Three pairs of ultrasonic transducers look forward from a cleaning robot's nose, and each pair needs a mount that also finishes the holes around it; 600 a year. The nose is a 4 mm plastic cover, curved to 420 mm radius in plan. From the pair's centre it has 22 mm holes at ±17 mm and M3 threaded inserts at ±38, all drilled parallel. A transducer is a can 16 in diameter and 12.4 long, up to 13.2 with its rim, with an 8 mm connection boss 3 mm long behind. Its front must be open to the air, and both must point the same way. Splashes and light knocks are to be expected.

A curved back and two deep cups in one small piece suit printing in PA12. Even 600 a year don't ask for a mould, and the prints can be dyed black.

The face is a rounded slot 97 x 40 that covers holes and inserts. Front and back follow the nose, so it lies flush and stands 3 mm proud. Behind it two tubes of 21 mm enter the cover's holes with 0.5 mm all round. They are parallel to each other, not square to the curve, so both transducers point the same way.

Each cup has a bore of 16.3 and a floor 10 mm below the centre of the cover's face, which brings the can's front about level with the bezel's. A 10 mm hole in the floor passes the connection. The can has 0.15 mm all round and nothing in front to hold it, so it is glued in; a full ring of glue also keeps splashes from running past it. The screw heads sink most of their height into 6.6 mm counterbores, with 1.7 mm of material left under them.

The model, in CadQuery:

```python
"""Sonar bezel."""

import cadquery as cq

SIDES = (-1, 1)
NOSE_R = 420
SONAR_W, SONAR_H, SONAR_EYE, SONAR_SCREW, SONAR_T = 97, 40, 17, 38, 3
BOND = 0.1  # half of it is left free between bezel and cover

eyes, screws = [[(k * x, 0) for k in SIDES] for x in (SONAR_EYE, SONAR_SCREW)]

skin = (
    cq.Workplane("XZ", origin=(0, 0, -NOSE_R))
    .circle(NOSE_R + SONAR_T)
    .circle(NOSE_R + BOND / 2)
    .extrude(SONAR_H, both=True)
)
tubes = cq.Workplane("XY", origin=(0, 0, -12)).pushPoints(eyes).circle(21 / 2).extrude(13)

bezel = (
    cq.Workplane("XY", origin=(0, 0, -5))
    .slot2D(SONAR_W, SONAR_H)
    .extrude(10)
    .intersect(skin)
    .union(tubes)
    .copyWorkplane(cq.Workplane("XY", origin=(0, 0, 5)))
    .pushPoints(eyes)
    .cboreHole(10, 16.3, 15)
    .copyWorkplane(cq.Workplane("XY", origin=(0, 0, 5)))
    .pushPoints(screws)
    .cboreHole(3.3, 6.6, 5)
)

result = bezel
```
